A fin that carries a thruster must come off an inflatable boat's flat bottom, which is PVC-coated cloth that nothing may pierce. Design the mount that stays on the hull; we need 80 a year. Measured aft from the fin root's leading edge, on its centre line, the fin's foot has a key 59.4 × 9.4 mm and 2.5 high centred at 45, and countersunk M5 × 16 screws at 12 ahead, and at 125 aft, 14.5 to each side. The foot is 8 mm thick and 46 wide. It runs on to 238, and a 25 mm strap, whose front edge lies at 176, must slip out between foot and hull with at least 8 mm of air. Grounding puts 100 N sideways on the fin, 160 mm below the mount's lower face, in sea water.

The cloth can't be pierced, so the mount is bonded. PVC bonds to the coating, and 80 a year are milled from plate without a mould.

The body is 187 × 46 mm and 10 thick. The screws reach 8 mm in, which leaves 2 mm before the cloth, and the strap gets its air. Round it runs a rim 8 mm wide and 3.5 thick, which widens the bond and bends more easily with the hull. Grounding gives 100 N × 170 mm = 17,000 N·mm; on the 203 × 62 mm footprint that is about 0.15 N/mm² at the edge. The rim ends at 172, ahead of the strap.

A keyway 60 × 10 mm and 3 deep leaves the key 0.3 mm at each side and 0.5 over its top, and backs up the screws in shear. Three 6 mm holes take M5 inserts.

CAD program (build123d, mm):

```python
"""Fin base, drawn upside down: z = 0 is bonded to the hull, and the fin's foot lies on z = 10. x runs aft from the fin root's leading edge."""

from build123d import *

BASE_H = 10
BASE_FLANGE = 3.5
KEY_L = 60
KEY_W = 10
KEY_H = 3
FIN_SEAT = (-23, 164, 46, 8, 45, [(-12, 0), (125, -14.5), (125, 14.5)])  # it ends ahead of the forward strap, and takes the fin one way only
seat = FIN_SEAT

front, back, width, rim, key_x, screws = seat
with BuildPart() as base:
    for margin, high in ((rim, BASE_FLANGE), (0, BASE_H)):
        with BuildSketch():
            with Locations(((front + back) / 2, 0)):
                SlotOverall(back - front + 2 * margin, width + 2 * margin)
        extrude(amount=high)
    with BuildSketch(Plane.XY.offset(BASE_H)):
        with Locations((key_x, 0)):
            SlotOverall(KEY_L, KEY_W)
    extrude(amount=-KEY_H, mode=Mode.SUBTRACT)
    with Locations(*screws):
        Hole(3)

result = base.part
```
